This sleeve slides 6 mm down a pipette's shaft and pushes the used tip off. Users also turn it to unscrew the shaft from the handle. Heights are from the top of the seated tip's collar; sizes are diameters.

- Tip collar: 7.4 mm outside, 5.2 inside. A tip rammed on with 50 N must be stopped 0.5 mm past its seat.
- Shaft: 5.5 mm at height 3, 6.0 at 32, 6.9 at 49, 7.7 at 68.3. There a downward-facing shoulder, 11 mm across, is the upper stop.
- Shaft flange: 19 mm, heights 74 to 76, with eight notches 1.8 mm wide and 17.4 mm across their floors. Turning needs 0.4 N m at any point of travel.
- Spring above the flange: 17.2 mm outside.
- Closing part: thread M23 x 1, 5.5 mm long, down from the mouth at 98; flange 27 mm.
- Up to height 48 it must enter a 12 mm tube.
- Steam at 121 °C; 20,000 a year.

A narrow tube for the tip and a wide cup for the spring are one PP moulding, 97.5 mm long.

The rim stands at height 0.5, so it clears a seated tip but catches one pushed too far. Its bore of 5.9 mm passes the shaft's cone and still lays about 0.7 mm of rim on the collar all round. The ramming load goes up the tube to the cup's floor, which rests on the shaft's shoulder.

The tube follows the shaft's taper with 0.2 to 0.4 mm of air and walls of about 1.2 to 1.5 mm. It is only 10 mm across at height 48.

Inside the cup, eight ribs run in the flange's notches. They reach 1.5 mm above the flange at full travel, so the cup can always turn the shaft: 0.4 N m on eight ribs is about 5 MPa.

In the mould the long core stands fast and holds the piece by these ribs, while a threaded sleeve unscrews round it.

CAD program (build123d, mm):

```python
"""Lower ejector. Z is 0 at the seated tip's point; the top of the tip's collar is at Z = 52 (TIP_TOP)."""

from build123d import *

TIP_TOP = 52
RIM_GAP = 0.5
RIM = TIP_TOP + RIM_GAP
CUP_FLOOR, CUP_TOP = 120.3, 150
FLANGE_TOP = 128
CUP_THREAD = (23, 1, 5.5)
EJECT = 6
CUP_D = 27
CUP_RIBS = 8
UP = (Align.CENTER, Align.CENTER, Align.MIN)


def outline(plane, *corners):
    """A closed outline; a corner's third number is its radius."""
    with BuildSketch() as sketch:
        Polygon(*[c[:2] for c in corners], align=None)
        for x, y, r in (c for c in corners if len(c) == 3):
            fillet(sketch.vertices().sort_by_distance((x, y, 0))[0], r)
    return plane * sketch.sketch


thread, floor = CUP_THREAD[0] / 2, CUP_TOP - CUP_THREAD[2] - 1
with BuildPart() as ribs:  # they run in the notches of the shaft's flange
    with BuildSketch(Plane.XY.offset(FLANGE_TOP + EJECT + 1.5)), PolarLocations(9.85, CUP_RIBS, 180 / CUP_RIBS):
        Rectangle(1.7, 1.1)
    extrude(amount=-15, taper=-0.6)
    with Locations((0, 0, CUP_FLOOR)):
        Cone(8.4, 16.4, 20, align=UP, mode=Mode.INTERSECT)
with BuildPart() as sleeve:
    revolve(outline(Plane.XZ, (2.95, RIM), (4.15, RIM, 0.5), (4.45, 86, 300), (5.65, 116.8, 1), (11.2, 121, 8), (CUP_D / 2, CUP_TOP, 0.3),
                    (thread, CUP_TOP), (thread, floor), (10.9, floor), (9.5, CUP_FLOOR, 4.2), (4.25, CUP_FLOOR), (3.27, 86)), Axis.Z)
    add(ribs.part)

result = sleeve.part
```
